Design the propeller for the two anticlockwise rotors of a beginner's toy drone. Heights are from the top of the spigot that drives it.

- Spigot: 3.34 across at the top, 0.5° draft, with a flat 1.3 from the axis at the top and 1.37 at its foot, 7.5 down.
- One 1.4 screw with a 2.7 head goes into the spigot's top. It must not carry torque.
- The spigot rises through an 8 mm hole in a cover, whose top is at −8.8.
- A guard ring leaves a radius of 49. Its spokes reach −6.5 near the hub and −3.5 at the blades' tips.
- Lift 0.24 N in hover and 0.33 N at full throttle, where 3.1 mN m is available.
- It will hit walls and furniture.
- Its cover bears two raised ticks; the clockwise rotors' covers bear one.
- 400,000 a year.

A large, slow propeller needs the least power for its lift, so this one is about 90 mm across, which leaves some 4 mm to the space allowed. The two blades are broad, about 15 mm at the root and 10 at the tip, and pitched at 21 to 23° from edge to edge over most of their length: 18 to 20° on the program's x axis, and the rest from the camber behind it. They thin from 1.3 to 0.75 mm outward, where there is less to carry.

Polypropylene bends in a knock where a stiffer plastic would snap. The blades don't overlap, so a two-plate mould forms the whole piece.

The hub's socket has a flat that wedges on the spigot's drafted one. That takes the torque without play, and the screw only holds the propeller down through a 1 mm web, with its head in a recess. The sleeve reaches 1.6 mm into the cover's hole and hides the spigot. Two raised ticks on one blade match the cover's.

The model, in build123d:

```python
"""Propeller B. Turns anticlockwise, seen from above. The top of the spigot is at z = 46."""

import functools
import math
from build123d import *

DRAFT = 1
CLEAR_D = 1.6
TICKS, TICK_L, TICK_W, TICK_PITCH = {-1: 1, 1: 2}, 2.4, 0.5, 1.1  # one raised tick for a clockwise propeller (-1) and two for an anticlockwise one (1), as on their covers
SPIGOT_D, SPIGOT_FLAT, SPIGOT_FLAT_Z, SPIGOT_TOP = 3.6, 1.3, 38.5, 46
BLADE = [(0, 49, 0, 1.3), (5, 49, 12, 1.3), (11, 48.9, 19, 1), (22, 48.9, 20, 0.85), (34, 48.8, 19.5, 0.78), (46, 48.6, 18, 0.75)]
CAMBER = 0.008
BLADE_PLAN = [(8, 3.4), (43.9, 2.1), (44.3, -8.1), (12.3, -12), (4.5, -4.2)]  # leading edge, tip, trailing edge
SLEEVE_D, SLEEVE_FOOT, RECESS_D, HUB_WEB, BLADE_TICK_X = 6, 35.6, 3.8, 1, 5


def tan(degrees):
    return math.tan(math.radians(degrees))


def discs(z, d, places=((0, 0),)):
    with BuildSketch(Plane.XY.offset(z)) as sketch:
        with Locations(*places):
            Circle(d / 2)
    return sketch.sketch


def ticks(plane, hand):
    with BuildSketch(plane) as sketch:
        with GridLocations(TICK_PITCH, 0, TICKS[hand], 1):
            SlotOverall(TICK_L, TICK_W, rotation=90)
    return sketch.sketch


def even(rows, count):
    """Rows at even steps, on curves that pass through the given rows and never overshoot them."""
    steps = [math.hypot(b[0] - a[0], max(abs(v - u) for u, v in zip(a[1:3], b[1:3]))) for a, b in zip(rows, rows[1:])]
    rates = [[(v - u) / h for u, v in zip(a, b)] for a, b, h in zip(rows, rows[1:], steps)]
    slopes = [rates[0], *([2 * p * q / (p + q) if p * q > 0 else 0 for p, q in zip(a, b)] for a, b in zip(rates, rates[1:])), rates[-1]]
    out = []
    for i in range(count):
        s, k = i * sum(steps) / (count - 1), 0
        while k < len(steps) - 1 and s > steps[k]:
            s, k = s - steps[k], k + 1
        t, h = s / steps[k], steps[k]
        out.append([(1 + 2 * t) * (1 - t) ** 2 * a + t * (1 - t) ** 2 * h * p + t * t * (3 - 2 * t) * b + t * t * (t - 1) * h * q
                    for a, b, p, q in zip(rows[k], rows[k + 1], slopes[k], slopes[k + 1])])
    return out


def blade_lines(reach):
    """From tip to tip: the x of each section, three points of its camber line, and its thickness."""
    rows = even([(-x, z, -pitch, t) for x, z, pitch, t in BLADE[:0:-1]] + BLADE, 25)
    return [(x, [(y, z + y * tan(pitch) - CAMBER * y * y) for y in (-reach, 0, reach)], t) for x, z, pitch, t in rows]


def spigot_socket(z):
    with BuildSketch(Plane.XY.offset(z)) as sketch:
        Circle(SPIGOT_D / 2 - 0.1)
        with Locations((SPIGOT_FLAT, 0)):  # wedges on the spigot's drafted flat, so that the drive has no play
            Rectangle(2, 5, align=(Align.MIN, Align.CENTER), mode=Mode.SUBTRACT)
    return sketch.sketch


@functools.cache
def propeller_body():
    sections = []
    for x, line, t in blade_lines(13):
        upper, lower = ([Vector(x, y, z + side * (t / 2 if y == 0 else 0.35)) for y, z in line] for side in (1, -1))
        sections.append(Face(Wire([Edge.make_spline(upper), Edge.make_line(upper[-1], lower[-1]), Edge.make_spline(lower[::-1]), Edge.make_line(lower[0], upper[0])])))
    with BuildPart() as propeller:
        loft(sections)
        with BuildSketch(Plane.XY.offset(SLEEVE_FOOT)) as plan:
            with BuildLine():
                Polyline(*BLADE_PLAN, *[(-x, -y) for x, y in BLADE_PLAN], close=True)
            make_face()
            fillet([v for v in plan.vertices() if abs(v.X) > 10], 1.3)
            fillet([v for v in plan.vertices() if abs(v.X) < 5], 3)
        extrude(amount=20, mode=Mode.INTERSECT)
        extrude(discs(BLADE[0][1], SLEEVE_D), SLEEVE_FOOT - BLADE[0][1], taper=DRAFT / 2)
        extrude(discs(SPIGOT_TOP + HUB_WEB, RECESS_D), 5, taper=-DRAFT, mode=Mode.SUBTRACT)
        extrude(discs(SPIGOT_TOP, CLEAR_D), HUB_WEB, mode=Mode.SUBTRACT)
        extrude(spigot_socket(SPIGOT_TOP), SPIGOT_FLAT_Z + 0.3 - SPIGOT_TOP, taper=-DRAFT / 2, mode=Mode.SUBTRACT)
        extrude(discs(SPIGOT_FLAT_Z + 0.3, SPIGOT_D), SLEEVE_FOOT - SPIGOT_FLAT_Z - 0.3, taper=-DRAFT, mode=Mode.SUBTRACT)
    return propeller.part


def blade_ticks(hand):
    _, z, pitch, thickness = BLADE[1]
    return ticks(Plane((BLADE_TICK_X, 0, z + thickness / 2 + 0.25), x_dir=(1, 0, 0), z_dir=(0, -hand * tan(pitch), 1)), hand)


with BuildPart() as propeller:
    add(propeller_body())
    extrude(blade_ticks(1), 0.6, dir=(0, 0, -1))

result = propeller.part
```
